This wall closes the right end of a folded sheet frame in a laboratory sampler, 600 a year, in solvent vapour. Measure from its outer face, the frame's front plane and the underside of the floor sheet. Floor, back and top sheets end 2.5 mm inside the outer face; the back's rear face is 64.2 mm behind the front, and the top's underside is 158.8 mm up. A guide rail on the back sheet ends here, 32 to 104 mm up, and brings up to 10 N m that tips the back sheet. An upright post inside takes two M3 screws, 9.5 mm behind the front, 21 and 121 mm up; its lug, 62.5 to 70.7 mm up and reaching 4.7 mm back, comes out flush. The post's foot, also 4.7 mm back, reaches 1.2 mm below the floor sheet's underside, and the top sheet's front edge is folded down, which takes 2.4 mm with its bend; tabs must stay behind both. Two push-in tube ties with 3.1 mm stems sit 22 mm back, 63 and 77 mm up. Holes in the top sheet must stay open: 5 mm wide at 16.5 mm in and 11 mm back, 4 mm wide at 27 mm in and 17 mm back.

The wall has to join floor, back and top and stop the back from tipping under the rail. A flat plate does that well, because the 10 N m acts in its own plane. I cut it by laser from 1.2 mm stainless 304, which stands the vapour unpainted, and fold a tab on three sides for spot welds.

The top tab lies under the top sheet and the floor tab under the floor, so the floor inside stays flat. The rear tab lies behind the back sheet, 12 mm wide and 100 mm tall, from 11 to 111 mm up. It spans the whole end of the guide rail; with only the floor and top tabs, the back could flex between them.

The rear tab stops short of the other two, so that no two bends meet. The front edge has a notch for the post's lug with 0.3 mm to spare above and below. The top tab repeats the top sheet's two holes, and the post and ties get plain round holes.

The part in FreeCAD (millimetres):

```python
"""Right wall, standing as installed: its outer face is x = 300, the frame's front y = 0 with Y to the rear, the floor sheet's underside z = 19."""

import math

import FreeCAD as App
import Part
from FreeCAD import Vector

M3_FREE = 3.4
SHEET, BEND = 1.2, 1.2
WIDTH, BACK, FLOOR, TOP = 300, 63, 19, 179
REAR, FLOOR_TOP, CEILING = BACK + SHEET, FLOOR + SHEET, TOP - SHEET
CORNER = SHEET + BEND
RIGHT_TAB_HOLES = (((283.5, 11), 5), ((273, 17), 4))
WALL_TAB_Y, TOP_TAB, FLOOR_TAB = (6, 56), 32, 12
REAR_TAB = 12
RIGHT_REAR_TAB_Z = (30, 130)
MEMBER_Y = (SHEET, 4.7)
MEMBER_TOP = 167
MEMBER_LUG_Z = (81.5, 89.7)
MEMBER_SCREWS = ((9.5, 40), (9.5, 140))
TUBE_AT = (290.5, 22)
TIE_Z = (96, 82)


def outline(*corners):
    """A face through square corners, each (x, y, z, corner radius)."""
    points = [Vector(*c[:3]) for c in corners]
    edges = []
    ends = []
    for i, p in enumerate(points):
        radius = corners[i][3]
        back = (points[i - 1] - p).normalize()
        ahead = (points[(i + 1) % len(points)] - p).normalize()
        ends.append((p + back * radius, p + ahead * radius))
        if radius:
            middle = p + (back + ahead) * (radius * (1 - math.sqrt(0.5)))
            ends[-1] = (ends[-1][0], middle, ends[-1][1])
    for i, corner in enumerate(ends):
        edges.append(Part.LineSegment(ends[i - 1][-1], corner[0]).toShape())
        if len(corner) == 3:
            edges.append(Part.Arc(*corner).toShape())
    return Part.Face(Part.Wire(edges))


def block(y, z):
    """A box between two spans, across the wall and its tabs."""
    return Part.makeBox(TOP_TAB, y[1] - y[0], z[1] - z[0], Vector(WIDTH - TOP_TAB, y[0], z[0]))


def hole(y, z, d):
    """A drill along X through the wall."""
    return Part.makeCylinder(d / 2, TOP_TAB, Vector(WIDTH - TOP_TAB, y, z), Vector(1, 0, 0))


wall = outline(
    (WIDTH - FLOOR_TAB, 0, FLOOR - SHEET, 0),
    (WIDTH, 0, FLOOR - SHEET, CORNER),
    (WIDTH, 0, CEILING, CORNER),
    (WIDTH - TOP_TAB, 0, CEILING, 0),
    (WIDTH - TOP_TAB, 0, CEILING - SHEET, 0),
    (WIDTH - SHEET, 0, CEILING - SHEET, BEND),
    (WIDTH - SHEET, 0, FLOOR, BEND),
    (WIDTH - FLOOR_TAB, 0, FLOOR, 0),
).extrude(Vector(0, BACK, 0))

cuts = [
    block((0, WALL_TAB_Y[0]), (MEMBER_TOP + 1.5, TOP)),
    block((WALL_TAB_Y[1], BACK), (CEILING - CORNER - 0.6, TOP)),
    block((0, WALL_TAB_Y[0]), (0, FLOOR_TOP + 0.6)),
    block((0, MEMBER_Y[1]), (MEMBER_LUG_Z[0] - 0.3, MEMBER_LUG_Z[1] + 0.3)),
]
for (x, y), d in RIGHT_TAB_HOLES:
    cuts.append(Part.makeCylinder(d / 2, TOP - MEMBER_TOP, Vector(x, y, MEMBER_TOP)))

rear_tab = outline(
    (WIDTH, BACK - CORNER, RIGHT_REAR_TAB_Z[0], 0),
    (WIDTH, REAR + SHEET, RIGHT_REAR_TAB_Z[0], CORNER),
    (WIDTH - REAR_TAB, REAR + SHEET, RIGHT_REAR_TAB_Z[0], 0),
    (WIDTH - REAR_TAB, REAR, RIGHT_REAR_TAB_Z[0], 0),
    (WIDTH - SHEET, REAR, RIGHT_REAR_TAB_Z[0], BEND),
    (WIDTH - SHEET, BACK - CORNER, RIGHT_REAR_TAB_Z[0], 0),
).extrude(Vector(0, 0, RIGHT_REAR_TAB_Z[1] - RIGHT_REAR_TAB_Z[0]))

cuts += [hole(y, z, M3_FREE) for y, z in MEMBER_SCREWS]
cuts += [hole(TUBE_AT[1], z, 3.2) for z in TIE_Z]

wall = wall.fuse(rear_tab).removeSplitter()
for tool in cuts:
    wall = wall.cut(tool)

result = wall.removeSplitter()
Part.show(result)
```
